This is the turning body of a delivery robot's drive wheel. The motor is inside it and the tyre outside. 400 are needed a year.

Measured from the tyre's middle plane:
- The motor's magnet ring, 128 across and 26 long, is bonded in from 11 inboard to 15 outboard.
- The windings stand still and reach 17 outboard, out to a radius of 54.
- One bearing, 42 across and 12 wide, is pressed in from 19 to 31 outboard. The axle ends flush with it.
- A cap closes the inboard side at 22.5. It carries the second bearing, and has a 128 mm spigot, 3 long, and six M4 clearance holes on a 137 mm circle.
- The tyre is rubber, 45 wide, 170 across, and needs at least 10 mm of thickness.
- The robot's side cover is 42 outboard.
- 190 N on the tyre, three times that on bumps, and 12 N m peak torque. Dust must stay out on the outboard side.

Both bearings and the magnets must run true to one axis, so the design starts from the chucking. Bearing seat, magnet seat and the bore for the cap's spigot all open to the inboard side and are bored in one setting. At 400 a year, turning from 6061 bar needs no casting tool.

The outside is 146. That leaves 12 mm of rubber and a 9 mm wall round the 128 bore, enough for six M4 threads, 10 deep, in its middle. Two grooves, 4 wide and 1.5 deep, key the tyre.

A step at 15 outboard locates the magnet ring. The floor begins at 18.5, 1.5 clear of the windings, and is 4 thick. A 52 mm boss puts 5 mm of metal round the bearing. Its end is closed by a 2.5 mm wall, so this side needs no seal. It ends at 35, 7 short of the side cover.

The model, in build123d:

```python
"""Hub."""

import math
from build123d import *

TYRE_WIDTH = 45
HUB_D = 146
HUB_HALF = TYRE_WIDTH / 2
BEARING_D = 42
BEARING_W = 12
BEARING_SEAT = BEARING_D - 0.02
OUTER_SHOULDER = 19
HUB_BORE = 128
HUB_FLOOR = 18.5
MAGNET_SEAT = 15
BOSS_D = 52
HUB_END = 35
CAP_SCREW_R = 68.5
CAP_SCREWS = 6
CAP_THREAD = 10
TYRE_KEY, TYRE_KEYS_Z = (4, 1.5), (-6, 6)  # width and depth of the grooves that the rubber fills
LOW = (Align.CENTER, Align.CENTER, Align.MIN)
UP = (0, 0, 1)


def blind_holes(points, way, thread, thread_depth, core, core_depth):
    """Tapped blind holes, entered along way."""
    with Locations(*[Plane(p, z_dir=way).location for p in points]):
        Cylinder(thread / 2, thread_depth, align=LOW, mode=Mode.SUBTRACT)
        Cylinder(core / 2, core_depth, align=LOW, mode=Mode.SUBTRACT)


def half_section(points):
    """A turned outline of (radius, z), to be revolved about z."""
    with BuildSketch(Plane.XZ) as outline:
        with BuildLine():
            Polyline(*points, close=True)
        make_face()
    return outline.sketch


def level(points, z):
    return [(x, y, z) for x, y in points]


HUB_INSIDE = [(HUB_BORE / 2 + 0.5, -HUB_HALF), (HUB_BORE / 2, 0.5 - HUB_HALF), (HUB_BORE / 2, MAGNET_SEAT), (HUB_BORE / 2 - 3, MAGNET_SEAT), (HUB_BORE / 2 - 3, HUB_FLOOR),
              (BEARING_SEAT / 2 + 0.5, HUB_FLOOR), (BEARING_SEAT / 2, HUB_FLOOR + 0.5), (BEARING_SEAT / 2, OUTER_SHOULDER + BEARING_W), (18, OUTER_SHOULDER + BEARING_W), (18, HUB_END - 2.5)]
HUB_OUTSIDE = [(BOSS_D / 2 - 1, HUB_END), (BOSS_D / 2, HUB_END - 1), (BOSS_D / 2, HUB_HALF), (HUB_D / 2, HUB_HALF), (HUB_D / 2, -HUB_HALF)]
CAP_HOLES = [(CAP_SCREW_R * math.cos(k * math.tau / CAP_SCREWS), CAP_SCREW_R * math.sin(k * math.tau / CAP_SCREWS)) for k in range(CAP_SCREWS)]


def tyre_keys():
    with BuildPart() as keys:
        with Locations(*[(0, 0, z) for z in TYRE_KEYS_Z]):
            Cylinder(HUB_D / 2, TYRE_KEY[0])
            Cylinder(HUB_D / 2 - TYRE_KEY[1], TYRE_KEY[0], mode=Mode.SUBTRACT)
    return keys.part


with BuildPart() as hub:
    revolve(half_section([*HUB_INSIDE, (0, HUB_INSIDE[-1][1]), (0, HUB_END), *HUB_OUTSIDE]), Axis.Z)
    add(tyre_keys(), mode=Mode.SUBTRACT)
    blind_holes(level(CAP_HOLES, -HUB_HALF), UP, 4, CAP_THREAD, 3.3, CAP_THREAD + 2)

result = hub.part
```
